- Connects a track's drive sprocket to its shaft, so that a worn sprocket can be changed alone.
- Datum: outer face of the shaft bearing's inner ring (25 mm bore, 33.6 mm outside).
- Round it, a circlip leaves a 41.6 mm opening, and the bearing housing stands out to 7 mm.
- Shaft: 25 mm, ending at 55.5 mm, with an M10 thread and a 30 mm washer on its end. This part is to be clamped between washer and bearing ring.
- Shaft key: 8 mm wide, 50 mm long, standing 3 mm proud, from 2 to 52 mm.
- Sprocket: 12.7 mm plate, inner face at 32.45 mm, bore 45.3 mm, six 9 mm holes on a 64 mm circle.
- Peak load: 216 N m and 2.5 kN radially.
- Mud, grit. 300 a year.

Torque sets the material. At the shaft's surface 216 N m is 17.3 kN, carried on about 39 x 3 mm of key flank, so roughly 150 MPa. I take C45, which leaves more in hand than mild steel.

The hub is turned with a 31 mm nose, 9 mm long. It passes through the circlip, presses on the bearing's inner ring, and keeps the 45 mm body 2 mm clear of the housing. The keyway is 3.3 mm deep and breaks out through the nose, which has only 3 mm of wall. That is acceptable, since the nose only takes end load, and it lets a broach run straight through.

An 84 mm flange, 12 mm thick, has six M8 threads, and the 45 mm spigot centres the sprocket. The hub is 56 mm long, 0.5 mm past the shaft's end, so the washer clamps the hub and not the shaft. It is zinc plated.

The model, in FreeCAD:

```python
"""Sprocket hub."""

import math
import FreeCAD as App
import Part
from FreeCAD import Vector

T_HEAVY = 12.7
LEAD = 0.5  # lead-in chamfer
TRACK_Y = 245
REDUCER_Y = 80
SPROCKET_BOLTS, SPROCKET_PCD, SPROCKET_SPIGOT = 6, 64, 45
REDUCER_W = 103
SHAFT_D = 25
KEY = (50, 8, 7)
KEY_RISE = 3.3
HOUSING_L = 69
HOUSING_MOUTH = 7
SPROCKET_HUB_L, SPROCKET_FLANGE, SPROCKET_FLANGE_T, SPROCKET_NOSE = 56, 84, 12, (31, 9)  # the keyway runs out through the nose
HULL_IN = REDUCER_Y + REDUCER_W / 2
CHEEK_OUT = HULL_IN + T_HEAVY
HUB_Y = CHEEK_OUT + HOUSING_L - HOUSING_MOUTH  # where the bearing ends and the sprocket's hub begins
SPROCKET_SEAT = TRACK_Y - T_HEAVY / 2 - HUB_Y


def ring_of(count, diameter, first=0):
    return [(diameter / 2 * math.cos(a), diameter / 2 * math.sin(a)) for a in (math.radians(first + 360 * k / count) for k in range(count))]


HUB_BOLTS = ring_of(SPROCKET_BOLTS, SPROCKET_PCD, 30)


def turned(*profile):
    """A body of revolution about z, through (diameter, z) points."""
    points = [Vector(d / 2, 0, z) for d, z in profile]
    face = Part.Face(Part.makePolygon(points + points[:1]))
    return face.revolve(Vector(0, 0, 0), Vector(0, 0, 1), 360)


(nose, nose_l), end, back, d = SPROCKET_NOSE, SPROCKET_HUB_L, SPROCKET_SEAT - SPROCKET_FLANGE_T, SPROCKET_SPIGOT
hub = turned((SHAFT_D, LEAD), (SHAFT_D + 2 * LEAD, 0), (nose, 0), (nose, nose_l), (d, nose_l), (d, back), (SPROCKET_FLANGE - 2 * LEAD, back), (SPROCKET_FLANGE, back + LEAD),
             (SPROCKET_FLANGE, SPROCKET_SEAT - LEAD), (SPROCKET_FLANGE - 2 * LEAD, SPROCKET_SEAT), (d, SPROCKET_SEAT), (d, end - 1), (d - 2, end), (SHAFT_D + 2 * LEAD, end), (SHAFT_D, end - LEAD))
for x, y in HUB_BOLTS:
    hub = hub.cut(Part.makeCylinder(8 / 2, SPROCKET_FLANGE_T + 2, Vector(x, y, back - 1)))
hub = hub.cut(Part.makeBox(SHAFT_D / 2 + KEY_RISE, KEY[1], end + 2, Vector(0, -KEY[1] / 2, -1)))  # DIN 6885 keyway

result = hub
Part.show(result)
```
